Gloved hands turn this piece with up to 1.5 N m to work a chemical valve. Zero is the spindle's top end: the spindle offers a square there, 8.5 mm across flats with corners on 10.5 mm diameter and 8.5 mm long, tapped M4 for a screw whose head and washers are 9 mm across and 3.9 mm high; a lock washer, 49.5 mm across and 2 mm thick, is pressed up against the knob with its underside at −20.5 mm. The fixed neck inside is 36 mm across, with a 24 mm boss that can come as near as −8.5 mm; a 1 mm thick label, 47.5 mm across with a 12.4 mm spigot 4 mm long, must cover the screw, nothing may rise above +15 mm, and acid fumes surround all 5,000 made each year.

The knob has to reach down over the neck to the washer, so it is a hollow cup, 52.5 mm across and 28 mm high, with a 3 mm wall. At that width 1.5 N m asks about 28 N from thumb and finger. Sixty ribs give grip.

A 17 mm hub hangs from the roof with a socket 8.7 mm across flats. Its 2 mm floor rests on the spindle's end and is clamped by the screw. Six webs, 1.8 mm thick, tie the hub to the skirt, so the torque does not pass through the roof alone. The hub ends 8 mm below the spindle's end, clear of the boss.

At the lower edge a rebate, 1.6 mm deep, takes the washer. On top a 1 mm recess and a 12.2 mm bore take the label.

PVDF stands the fumes. It is moulded with a straight pull from a central sprue, which the screw hole then drills away.

CAD program (CadQuery, mm):

```python
"""Knob, upright, with z = 0 at its lower edge; the spindle's top end, the brief's zero, is at z = 20.1."""

from math import radians, tan
import cadquery as cq

DRAFT, GRIP_DRAFT = 0.75, 1
SLOPE = tan(radians(DRAFT))
WALL = 3
BODY_H = 41
RIM_Z = 36
SCREW_HOLE = 4.5
NECK_H = 23
PLUG_D = 12.2
PLUG_GRIP = 0.2
LIFT = 1.5
RIM_T = 1.4
RUN = 0.1
PLAY = 0.2
SLOT_Z = 24.6
SHOULDER_H = 24.5
TANG_D = 10.5
TANG_AF = 8.5
TANG_L = 8.5
GRIP_RIBS, GRIP_R, GRIP_PROUD = 60, 0.9, 0.45
RING_H = 7.5
RING_TRAVEL = LIFT + 1.5  # the lock ring that presses the washer up can be screwed this far down the neck, and the knob can follow it
LOCK_WASHER_D, LOCK_WASHER_T, REBATE_H = 49.5, 2, 1.6  # lies in a rebate of the knob's skirt
KNOB_D, KNOB_H = 52.5, 28
HUB_D, HUB_FLOOR, HUB_WEBS = 17, 2, 6
LABEL_D, LABEL_T = 47.5, 1
FINGER_L = 4
COMPRESSOR_Z = RIM_Z + RIM_T
SPINDLE_Z = COMPRESSOR_Z + SLOT_Z
RING_Z = BODY_H + NECK_H + RING_TRAVEL
KNOB_Z = RING_Z + RING_H + LOCK_WASHER_T - REBATE_H
HUB_H = SPINDLE_Z + SHOULDER_H - KNOB_Z + 0.5
SOCKET_H = SPINDLE_Z + SHOULDER_H + TANG_L - KNOB_Z


def grip_ribs(diameter, height):
    """Fine round ribs that lean with a drafted rim."""
    below = cq.Workplane("XY").box(4 * GRIP_R, 4 * GRIP_R, 4, centered=(True, True, False)).translate((0, 0, -4))
    rib = (
        cq.Workplane(obj=cq.Solid.makeCone(GRIP_R, GRIP_R - height * SLOPE / 3, height + 1))
        .rotate((0, 0, 0), (0, 0, 1), 180)
        .rotate((0, 0, 0), (0, 1, 0), -GRIP_DRAFT)
        .translate((0, 0, -1))
        .cut(below)
        .solids()
        .val()
    )
    return (
        cq.Workplane("XY")
        .polarArray(diameter / 2 + GRIP_PROUD - GRIP_R, 0, 360, GRIP_RIBS)
        .eachpoint(lambda loc: rib.moved(loc))
    )


def make_mouth(plug_length):
    """The lead-in of a well, from z = 0 down; it lets a plug grip only near its tip."""
    depth = plug_length - 1
    return cq.Workplane(
        obj=cq.Solid.makeCone(PLUG_D / 2, (PLUG_D + PLUG_GRIP + RUN) / 2, depth, pnt=cq.Vector(0, 0, -depth))
    )


knob = cq.Workplane("XY").circle(KNOB_D / 2).extrude(KNOB_H, taper=GRIP_DRAFT).faces(">Z").edges().fillet(0.8)
core = (
    cq.Workplane("XY")
    .circle(KNOB_D / 2 - WALL)
    .extrude(KNOB_H - WALL, taper=GRIP_DRAFT)
    .faces(">Z")
    .edges()
    .fillet(0.8)
)
rebate = cq.Workplane("XY").circle(LOCK_WASHER_D / 2 + 2 * PLAY).extrude(REBATE_H, taper=DRAFT)
knob = knob.cut(core).cut(rebate)

# the hub and its webs hang from the top wall
ceiling = (0, 0, KNOB_H - WALL)
hub = cq.Workplane("YX", origin=ceiling).circle(HUB_D / 2).extrude(KNOB_H - WALL - HUB_H, taper=DRAFT)
knob = knob.union(hub)
web = cq.Workplane("YX", origin=ceiling).rect(0.6 * WALL, KNOB_D - WALL).extrude(3 * WALL, taper=DRAFT)
for turn in range(0, 180, 360 // HUB_WEBS):
    knob = knob.union(web.rotate((0, 0, 0), (0, 0, 1), turn))

# socket for the spindle's square
socket_top = cq.Workplane("YX", origin=(0, 0, SOCKET_H))
socket = (
    socket_top.circle((TANG_D + PLAY) / 2)
    .extrude(TANG_L, taper=-DRAFT)
    .intersect(
        cq.Workplane("YX", origin=(0, 0, SOCKET_H))
        .rect(TANG_AF + PLAY, TANG_AF + PLAY)
        .extrude(TANG_L, taper=-DRAFT)
    )
)
knob = knob.cut(socket)

knob = (
    knob.faces(">Z")
    .workplane(origin=(0, 0, 0))
    .cboreHole(SCREW_HOLE, PLUG_D, KNOB_H - SOCKET_H - HUB_FLOOR)
    .faces(">Z")
    .workplane(origin=(0, 0, 0))
    .hole(LABEL_D + 1, LABEL_T)
)
knob = knob.cut(make_mouth(FINGER_L).translate((0, 0, KNOB_H - LABEL_T)))
knob = knob.union(grip_ribs(KNOB_D, KNOB_H - 0.9))

result = knob
```
